A drone's arm folds down at a joint, and this is the joint's outboard half. Take x outward from the split face and z up from the tube's axis. The outer tube, 50 mm across, starts at x 4 and has a 3.2 mm hole at x 42 that sets its angle; wires pass through. An 8 mm pin at x 0, z -36 runs in two flanged bushes, 10 mm outside with flanges 13 mm across and 0.9 mm thick, within a fork 18 mm wide. A latch lever with cheeks 10.4 mm apart hooks over a cross pin, which is turned in a 6 mm seat at x 20, z 37.25 and then locked. The shut lever rests on top of this part at z 44.5. Its catch needs a lip with its edge at x 60 and underside at z 33.4. Thrust bends the joint upward with 215 N m, and the latch adds about 600 N. The arm stops at 90 degrees against the other half's flat belly at z -28. 480 a year, outdoors.

Thrust closes this joint, so the end face and the pin carry it between them. The face's top edge is 64 mm above the pin, which gives at least 215 / 0.064 = 3.4 kN on the pin. I mill the part from 7075 and ream both cross bores in one set-up, so they stay parallel.

The sleeve is 55 mm across and 70 mm long. Its 50.15 mm bore takes the largest drawn tube and ends at a 4 mm shoulder with a 44 mm bevelled opening for the wires. A slit and two M3 pinch screws hold the tube while adhesive sets; an M3 index screw at x 42 fixes its angle.

The knuckle is 16 mm wide, which leaves the bushes' flanges 18 - 16 - 2 x 0.9 = 0.2 mm of play in the fork. The 6.5 mm fillet up to the sleeve starts 5.2 mm above the pin's axis, and the flanges reach 6.5 mm, where it would stand 0.12 mm proud. On both sides that would make 0.24 mm, more than the play, and the fork would bind. So a 14 mm spot face round the pin's bore on each side, level with the knuckle's flanks, cuts the fillet back and lets the flanges seat. On top, a 10 mm rib fits between the lever's cheeks and carries the cross pin's seat, its set screw and the catch's lip. A small heel on the knuckle is the stop at 90 degrees. It suits an arm that is lowered by hand, not a dropped one.

CAD program (CadQuery, mm):

```python
"""Outer hinge."""

import math
import cadquery as cq

CLEAR = {2.5: 2.9, 3: 3.4, 4: 4.5, 5: 5.5, 6: 6.6, 8: 8.4}  # clearance holes
LEAD_IN = 0.5
TUBE_PLAY = 0.15
CORNER = 6.5  # inside corners of milled outlines
TUBE_D = 50
SLEEVE_SEAT = TUBE_D + TUBE_PLAY
SLEEVE_D = 55
OUTER_L = 70
SHOULDER_L, WIRE_WAY_D, WIRE_WAY_EDGE = 4, 44, 1
SPINE = 28  # flats along the top and the belly
PIVOT_Z, LEVER_Z = -36, 37
PIVOT_R = 7.5
LUG_RAMP = 60
KNUCKLE_W = 16
RIB_W = 10
INDEX_X = (-14, 42)
BUSH_D = 10
SPOT_FACE_D = 14  # for the bushes' flanges, 13 across
PINCH_Z, PINCH_BOTTOM, PINCH_L, PINCH_X = -33.5, -37, 24, (7, 16)  # from the tube end of the sleeve
SLIT_W, SLIT_SAW_D, SLIT_Z, SLIT_RUN = 1.5, 63, -53.5, 18
KEEPER_X, KEEPER_TOP, KEEPER_LIP, KEEPER_ROOT = 60, 36, 33.4, 64.5
BUSH_GRIP = 0.03
HOOK_X = 20
HOOK_SEAT_D = 6
HOOK_THROW = 0.25
LEVER_ROOF = 7.5


def outline(*corners):
    """A closed wire on XZ through corners (x, z), or (x, z, radius) where a corner is rounded."""
    points, ends = [cq.Vector(c[0], c[1]) for c in corners], []
    for k, corner in enumerate(corners):
        here = points[k]
        back, ahead = (points[k - 1] - here).normalized(), (points[(k + 1) % len(points)] - here).normalized()
        half, radius = back.getAngle(ahead) / 2, corner[2] if len(corner) > 2 else 0
        run = radius / math.tan(half)
        middle = here + (back + ahead).normalized() * (radius / math.sin(half) - radius) if radius else None
        ends.append((here + back * run, middle, here + ahead * run))
    last = ends[-1][2]
    wire = cq.Workplane("XZ").moveTo(last.x, last.y)
    for start, middle, end in ends:
        if (start - last).Length > 1e-6:
            wire = wire.lineTo(start.x, start.y)
        if middle is not None:
            wire = wire.threePointArc((middle.x, middle.y), (end.x, end.y))
        last = end
    return wire.close()


def sleeve_blank():
    """The sleeve with the ribs that its lugs are cut from."""
    top, bottom = LEVER_Z + LEVER_ROOF, PIVOT_R - PIVOT_Z
    rib = cq.Workplane("XY").box(2 * OUTER_L, RIB_W, top, centered=(True, True, False))
    knuckle = cq.Workplane("XY").box(2 * OUTER_L, KNUCKLE_W, bottom, centered=(True, True, False)).translate((0, 0, -bottom))
    return (
        cq.Workplane("YZ", origin=(-OUTER_L, 0, 0))
        .circle(SLEEVE_D / 2)
        .extrude(2 * OUTER_L)
        .union(rib)
        .union(knuckle)
        .edges("|X")
        .filter(lambda e: abs(math.hypot(e.Center().y, e.Center().z) - SLEEVE_D / 2) < 1e-4 and abs(e.Center().z) > 1)
        .fillet(CORNER)
    )


def lug_corners(x, z, way, radius):
    """Root and crest of the ramp that leads up to a lug round (x, z), on its side toward way."""
    ramp, side = math.radians(LUG_RAMP), math.copysign(1, z)
    foot = (radius + (abs(z) - SPINE) * math.cos(ramp)) / math.sin(ramp)
    return [(x + way * foot, side * SPINE, CORNER), (x + way * radius * math.tan(ramp / 2), z + side * radius, radius)]


HEEL = -SPINE - PIVOT_Z  # it meets the inner sleeve's belly when the arm hangs


def outer_hinge_profile():
    cove = (KEEPER_LIP - SPINE) / 2
    knuckle = [
        (0, PIVOT_Z + PIVOT_R),
        (-PIVOT_R / 3, PIVOT_Z + PIVOT_R),
        (-PIVOT_R, PIVOT_Z + PIVOT_R / 3),
        (-HEEL, PIVOT_Z - 1),
        (-HEEL, PIVOT_Z - PIVOT_R),
        *lug_corners(0, PIVOT_Z, 1, PIVOT_R)[::-1],
    ]
    pinch = [(OUTER_L - PINCH_L - 5, -SPINE, CORNER), (OUTER_L - PINCH_L + 3, PINCH_BOTTOM, 3), (OUTER_L, PINCH_BOTTOM, 3)]
    keeper = [(OUTER_L, KEEPER_TOP, 1), (KEEPER_X, KEEPER_TOP, 1), (KEEPER_X, KEEPER_LIP), (KEEPER_ROOT, KEEPER_LIP, cove), (KEEPER_ROOT, SPINE, cove)]
    return outline((0, SPINE), *knuckle, *pinch, *keeper, *lug_corners(HOOK_X, LEVER_Z, 1, LEVER_ROOF), *lug_corners(HOOK_X, LEVER_Z, -1, LEVER_ROOF)[::-1])


def sleeve_room():
    """What is cut out of the sleeve: seat, wire way, slit and pinch holes."""
    seat, bore = SLEEVE_SEAT / 2, WIRE_WAY_D / 2
    room = (
        cq.Workplane("XZ")
        .polyline([
            (OUTER_L, 0),
            (OUTER_L, seat + LEAD_IN),
            (OUTER_L - LEAD_IN, seat),
            (SHOULDER_L, seat),
            (SHOULDER_L, bore),
            (WIRE_WAY_EDGE, bore),
            (0, bore + WIRE_WAY_EDGE),
            (0, 0),
        ])
        .close()
        .revolve(360, (0, 0), (1, 0))
    )
    slit = cq.Workplane("XZ").center(OUTER_L, SLIT_Z).slot2D(2 * SLIT_RUN + SLIT_SAW_D, SLIT_SAW_D).extrude(SLIT_W / 2, both=True)
    room = room.union(slit)
    for way, diameter in ((1, CLEAR[3]), (-1, 3)):
        pinch = cq.Workplane("XZ").pushPoints([(OUTER_L - x, PINCH_Z) for x in PINCH_X]).circle(diameter / 2).extrude(way * KNUCKLE_W / 2)
        room = room.union(pinch)
    return room


hinge = (
    sleeve_blank()
    .intersect(outer_hinge_profile().extrude(SLEEVE_D, both=True))
    .cut(sleeve_room())
    .cut(cq.Workplane("XZ").center(0, PIVOT_Z).circle((BUSH_D - BUSH_GRIP) / 2).extrude(KNUCKLE_W, both=True))  # the bushes are pressed in
    .cut(cq.Workplane("XZ").center(HOOK_X, LEVER_Z + HOOK_THROW).circle(HOOK_SEAT_D / 2).extrude(KNUCKLE_W, both=True))
)
for side in (1, -1):  # level with the flanks, the spot faces cut back the fillet under the bushes' flanges
    hinge = hinge.cut(cq.Workplane("XZ", origin=(0, side * KNUCKLE_W / 2, PIVOT_Z)).circle(SPOT_FACE_D / 2).extrude(-side * CORNER))
for x, z in ((INDEX_X[1], 0), (HOOK_X, LEVER_Z)):
    hinge = hinge.cut(cq.Workplane("XY", origin=(x, 0, z)).circle(3 / 2).extrude(SPINE))

result = hinge
```
